In the chin of a small drone a camera tilts by hand about a level axis, from straight ahead to 60° down. This piece is the front half of its housing. With the middle of that axis as the origin, the camera module is 8 × 8 mm and 3.5 deep, with its back on the axis, and carries a lens 6 across and 4.1 long in front. Two open bearings, 4.2 wide, lie from 9.8 to 11.2 on either side, and a rubber ring of 1 mm cord is squeezed between housing and bearing to give friction. A fixed plate lies 8.5 above the axis. The rear half meets this one in the upright plane through the axis, and has 1.6 holes in it at 5.9 either side, through bosses 5 across that end in that plane. The lens should be safe from scratches in a fall. We build 100,000 a year.

Anything that turns under a plate 8.5 mm away should be round, so the housing is a drum of 8 mm radius, which clears it by 0.5 at every angle. That radius also leaves the middle of the lens 0.4 behind the surface. The rim of its barrel stands up to 0.2 proud above and below, and keeps a flat floor off the glass.

The drum is 18 wide. Its ends stand 0.8 from the bearings, so the 1 mm rings are squeezed by a fifth. Half of each trunnion, 4 across, is moulded on, and the rear half brings the other.

I mould it in ABS with 1.1 walls, parted on its open face. A collar round the 6.1 lens hole bears on the front of the module, the rear half's bosses bear on the outer 0.6 of its back, and two blocks hold its sides with 0.15 of play, so it needs no glue. The same blocks take the screws, in 1.1 holes at 5.9 either side.

The blocks are joined to the collar over their full height, up to its face 3.5 in front of the axis. If they stood apart, a slot would be left between the collar and each block that narrows to 0.05, and steel so thin would break off the core.

CAD program (build123d, mm):

```python
"""Camera front."""

import math
from build123d import *

WALL = 1.1
THIN = 1.0
DRAFT = 0.75
INSIDE_R = 0.5
PILOT = 1.35
SMALL_PILOT = 1.1
PILOT_DEPTH = 4.8
RING_GAP = 0.8
DRUM_R = 8
DRUM_HALF = 9
TRUNNION_D = 4
CRADLE_T = 1.4
MODULE_BODY = (8, 3.5)
MODULE_LENS = (6, 4.1)
DRUM_SCREW_Y = 5.9


def lean(height, draft=DRAFT):
    return abs(height) * math.tan(math.radians(draft))


def inset(points, by):
    """A polygon with each side moved inward."""
    pairs = list(zip(points, points[1:] + points[:1]))
    turn = math.copysign(1, sum(a[0] * b[1] - a[1] * b[0] for a, b in pairs))
    normals = [Vector(a[1] - b[1], b[0] - a[0]).normalized() * turn for a, b in pairs]
    moved = [Vector(p) + (m + n) * (by / (1 + m.dot(n))) for p, m, n in zip(points, normals[-1:] + normals, normals)]
    return [(p.X, p.Y) for p in moved]


def flat(points, z):
    with BuildSketch(Plane.XY.offset(z)) as sketch:
        with BuildLine():
            Polyline(points, close=True)
        make_face()
    return sketch.sketch


def prism(points, root, tip, draft=DRAFT):
    """A drafted extrusion that has the given outline at its tip, and grows toward its root."""
    with BuildPart() as body:
        loft([flat(inset(points, -lean(tip - root, draft)), root), flat(points, tip)], ruled=True)
    return body.part


def slab(x0, x1, y0, y1, root, tip, draft=DRAFT):
    return prism([(x0, y0), (x1, y0), (x1, y1), (x0, y1)], root, tip, draft)


def post(d, root, tip, draft=DRAFT):
    """A boss or a core pin: d across at its tip, and thicker toward its root."""
    radii = (d / 2 + lean(tip - root, draft), d / 2)
    with BuildPart() as body:
        with Locations((0, 0, (root + tip) / 2)):
            if draft:
                Cone(*(radii if tip > root else radii[::-1]), abs(tip - root))
            else:
                Cylinder(d / 2, abs(tip - root))
    return body.part


def mouth(d, z, way, edge=0.25):
    """The lead-in of a hole that opens at z, upward for way 1."""
    return post(d - 0.2, z + way * 0.1, z - way * (edge + 0.1), 45)


def pilot(z, way, d=PILOT, depth=PILOT_DEPTH, draft=0):
    """A blind hole that is d across at half its depth."""
    with BuildPart() as hole:
        add(post(d - lean(depth, draft), z, z - way * depth, draft))
        add(mouth(d, z, way, 0.15))
    return hole.part


CRADLE_Y = DRUM_HALF + RING_GAP


def drum_form(way, wall=0.0):
    """Half of the camera's drum about y, as one solid that bulges toward way * x; with a wall, the room in it."""
    with BuildPart() as body:
        Cylinder(DRUM_R - wall, 2 * DRUM_HALF + 2, rotation=(90, 0, 0))
        with Locations(Plane.ZY):
            half = DRUM_HALF - lean(DRUM_R + 1) - wall
            add(slab(-DRUM_R - 1, DRUM_R + 1, -half, half, way * bool(wall), -way * (DRUM_R + 1)), mode=Mode.INTERSECT)
        fillet(body.edges().filter_by(GeomType.LINE, reverse=True), INSIDE_R + WALL - wall)
    return body.part


def drum_half(way):
    """The hollow half, with half of each trunnion."""
    with BuildPart() as half:
        Cylinder(TRUNNION_D / 2, 2 * (CRADLE_Y + CRADLE_T), rotation=(90, 0, 0))
        with Locations((way * DRUM_R, 0, 0)):
            Box(2 * DRUM_R, 4 * DRUM_HALF, 2 * DRUM_R, mode=Mode.INTERSECT)
        add(drum_form(way))
        add(drum_form(way, WALL), mode=Mode.SUBTRACT)
    return half.part


shell, inside = drum_half(-1), drum_form(-1, WALL / 2)
with BuildPart() as front:
    with Locations(Plane.ZY):  # this plane's normal points forward
        add(post(MODULE_LENS[0] + 2 * THIN + 0.1, DRUM_R, MODULE_BODY[1]))
        add(slab(-1.6, 1.6, -DRUM_SCREW_Y, DRUM_SCREW_Y, DRUM_R, MODULE_BODY[1]))  # joins the collar to the blocks, so that no thin steel stands between them
        for way in (1, -1):
            add(slab(-1.6, 1.6, way * (MODULE_BODY[0] / 2 + 0.15), way * DRUM_HALF, DRUM_R, 0))
    add(inside, mode=Mode.INTERSECT)
    add(shell)
    with Locations(Plane.ZY):
        add(post(MODULE_LENS[0] + 0.1, MODULE_BODY[1] - 0.1, DRUM_R + 1), mode=Mode.SUBTRACT)
    for way in (1, -1):
        with Locations(Plane.ZY * Pos(0, way * DRUM_SCREW_Y)):
            add(pilot(0, -1, SMALL_PILOT, PILOT_DEPTH), mode=Mode.SUBTRACT)

result = front.part
```
